- Closes the rear of a wooden mains radio. It lets out 65 W of heat and keeps fingers out. 20,000 a year.
- Datum: centre line and table level (x, z), seen from the front.
- Opening: 464 wide at z 154, sides of radius 642, top of radius 1392 with its apex at 302, upper corners 30, lower corners 37, running down to z 15; floor at z 24, from x -186 to 186 only. The cover's inner face lies 4 inside the cabinet's rear edge.
- Tapping screws, 3.5 mm: (±217, 77), (±217, 231), (±72, 290). M4 posts: z 72, x -145, 0, 145. Washers, 12 across, under all nine screw heads.
- At z 48: mains connector at x -135, nose 30 x 14, 3 mm rivets at ±23; fuse holders, 18, at -85 and -58; selector, 22, at -16; sockets for 4 mm plugs at 45.5, 64.5, 90.5, 109.5, 135.5 and 154.5.
- No free opening may pass a 12 mm finger.
- The wood moves with the seasons.

To keep fingers out of the live parts and still pass 65 W, the cover needs many narrow openings. It is a flat sheet of hard fibreboard card, 3 mm thick, which insulates and is cut with all its holes in one stroke of a steel-rule die.

Seventy-five upright slots, 40 x 6, give 75 x 232 mm² = 174 cm². At 6 mm wide they stop a 12 mm finger. Webs of 9 mm between slots and 15 between rows keep the card stiff and the die simple.

The outline is 1 mm smaller than the opening all round, and the nine screw holes are 5.5, so the cover still fits when wood and chassis don't line up exactly. The 12 mm washers give the heads a full seat even when a screw sits off centre in its hole. Only past the floor's two ends is the gap wider: up to 10 mm under the cover's edge, still under 12.

Fuse holders and selector get 1 mm of clearance all round. The socket holes are 10, wide enough for a plug's sleeve and still under 12. The connector's nose fills its own slot of 31 x 15, and its rivets hold it to the cover.

The part in FreeCAD (millimetres):

```python
"""Back cover."""

import FreeCAD as App
import Part
from FreeCAD import Vector
from math import cos, radians, sin

WIDTH = 480
HEIGHT = 310
TOP_R, SIDE_R, WIDEST_Z, SHOULDER_R, HEEL_R = 1400, 650, 154, 38, 45
RUNNER_H = 9
RIM_PROUD = 2
SHELL_T = 6
PLY = 9
BACK_T = 3
GLUE = 0.1
WALL = RIM_PROUD + SHELL_T
BOTTOM_Z = RUNNER_H + SHELL_T
FLOOR_Z = BOTTOM_Z + PLY
BLOCK_W = 20
BLOCK_ANGLES = (-7, 7)
TOP_BLOCK_ANGLES = (87, 93)
BACK_GAP = 1
VENT, VENTS = (40, 6), [(15 * i, z) for i in range(-12, 13) for z in (125, 180, 235)]
RIVET_HOLE = 3.1
COVER_HOLE = 5.5
INLET, FUSE, TAP_FUSE, SELECTOR, JACKS = [(x, 48) for x in (-135, -85, -58, -16, 100)]
COVER_POSTS = [(x, 72) for x in (-145, 0, 145)]
PANEL_RIVETS = [(-23, 0), (23, 0)]
JACK_X = [pair + side * 19 / 2 for pair in (-45, 0, 45) for side in (-1, 1)]  # 4 mm plugs at 19 mm pitch
INLET_HOLE = (31, 15)
SELECTOR_D = 22
JACK_HOLE = 10
FUSE_D = 18


def polar(radius, angle, centre=(0, 0)):
    return centre[0] + radius * cos(radians(angle)), centre[1] + radius * sin(radians(angle))


def around(centre, points):
    return [(centre[0] + x, centre[1] + y) for x, y in points]


BLOCKS = [(side * x, z) for side in (-1, 1) for a in BLOCK_ANGLES
          for x, z in [polar(SIDE_R - WALL - 2 * GLUE - BLOCK_W / 2, a, (WIDTH / 2 - SIDE_R, WIDEST_Z))]]
TOP_BLOCKS = [polar(TOP_R - WALL - GLUE - BLOCK_W / 2, a, (0, HEIGHT - TOP_R)) for a in TOP_BLOCK_ANGLES]
BACK_SCREWS = BLOCKS + TOP_BLOCKS


def disc(radius, x, y, seam):
    """A round plate with its seam turned to an angle, clear of the cabinet's outline."""
    centre = Vector(x, y, 0)
    return Part.makeCylinder(radius, BACK_T, centre).rotated(centre, Vector(0, 0, 1), seam)


def slab(bottom):
    """A plate as wide and high as the cabinet, cut off below a height."""
    return Part.makeBox(WIDTH, HEIGHT - bottom, BACK_T, Vector(-WIDTH / 2, bottom, 0))


def upright_edges(plate):
    return [e for e in plate.Edges if e.BoundBox.ZLength > BACK_T / 2]


def outline(inset, above):
    """The cabinet seen from the front, set in by so much and cut off below a height."""
    plate = slab(RUNNER_H - RIM_PROUD + inset).common(disc(TOP_R - inset, 0, HEIGHT - TOP_R, -90))
    for side in (-1, 1):
        plate = plate.common(disc(SIDE_R - inset, side * (SIDE_R - WIDTH / 2), WIDEST_Z, 90))
    shoulders = [e for e in upright_edges(plate) if e.CenterOfMass.y > WIDEST_Z]
    plate = plate.makeFillet(SHOULDER_R - inset, shoulders)
    heels = [e for e in upright_edges(plate) if e.CenterOfMass.y < WIDEST_Z]
    plate = plate.makeFillet(HEEL_R - inset, heels)
    return plate.common(slab(above))


def slots(points, length, width, angle=0):
    r = width / 2
    s = length / 2 - r
    wire = Part.Wire([
        Part.LineSegment(Vector(-s, -r, 0), Vector(s, -r, 0)).toShape(),
        Part.Arc(Vector(s, -r, 0), Vector(s + r, 0, 0), Vector(s, r, 0)).toShape(),
        Part.LineSegment(Vector(s, r, 0), Vector(-s, r, 0)).toShape(),
        Part.Arc(Vector(-s, r, 0), Vector(-s - r, 0, 0), Vector(-s, -r, 0)).toShape(),
    ])
    slot = Part.Face(wire).extrude(Vector(0, 0, BACK_T))
    slot.rotate(Vector(0, 0, 0), Vector(0, 0, 1), angle)
    return [slot.translated(Vector(x, y, 0)) for x, y in points]


def holes(points, diameter):
    return [Part.makeCylinder(diameter / 2, BACK_T, Vector(x, y, 0)) for x, y in points]


cover = outline(WALL + BACK_GAP, FLOOR_Z + BACK_GAP).cut(
    slots(VENTS, *VENT, angle=90)
    + slots([INLET], *INLET_HOLE)
    + holes(BACK_SCREWS + COVER_POSTS, COVER_HOLE)
    + holes(around(INLET, PANEL_RIVETS), RIVET_HOLE)
    + holes([SELECTOR], SELECTOR_D + 2)
    + holes([FUSE, TAP_FUSE], FUSE_D + 2)
    + holes(around(JACKS, [(x, 0) for x in JACK_X]), JACK_HOLE)
)

result = cover
Part.show(result)
```
